Protects the wires of a drone's motors where they pass through a hole, four times in a metal motor base and four times in a plastic deck.

- Hole 4.5 mm in diameter, wall 3.6 mm thick.
- Wires: three of 1.3 mm with FEP insulation, together 2.8 mm across, with at places one of 0.8 mm in the groove between two of them. They are bonded in with silicone after threading.
- In the motor base a shoulder stands 2.8 mm from the hole's centre, and hot coils hang 1.1 mm above the wall.
- Constant vibration.
- It is pushed in by hand and must stay.
- One size for all places: 32,000 a year.

Hot coils close above and a silicone bond to the wires both point to silicone rubber, which is moulded in one piece. The silicone sticks to the grommet but not to plain FEP, in which case the wires could slide lengthwise. The motor wires must therefore have their insulation etched for bonding where they pass the grommets.

The neck fills the 4.5 mm hole and is 3.6 mm long, the thickness of the wall. A bore of 3.4 mm passes the 2.8 mm bundle and the thin lead beside it, and leaves 0.55 mm of rubber between wires and edge.

The lips are small because of the motor base: at 5.3 mm in diameter they clear its shoulder by 0.15 mm, and at 0.5 mm thick they stay 0.6 mm under the coils. They still overlap the hole by 0.4 mm all round, and the bonded wires keep the neck from folding inward. Both ends of the bore flare by 0.3 mm, so no sharp rim rubs the wires. Both ends are alike, so it cannot be fitted the wrong way round.

The part in build123d (millimetres):

```python
"""Grommet. For a wall as thick as the motor's base; the wires are bonded into it with silicone."""

from build123d import *

BASE_H = 3.6
LEAD_HOLE = 4.5
GROMMET_BORE, GROMMET_LIP, GROMMET_LIP_T = 3.4, 5.3, 0.5

bore, neck, lip = GROMMET_BORE / 2, LEAD_HOLE / 2, GROMMET_LIP / 2
end = [(bore, 0.3), (bore + 0.3, -GROMMET_LIP_T), (lip, -GROMMET_LIP_T), (lip, 0), (neck, 0)]
with BuildPart() as part:
    with BuildSketch(Plane.XZ):
        Polygon(*end, *((r, BASE_H - z) for r, z in reversed(end)), align=None)
    revolve(axis=Axis.Z)

result = part.part
```
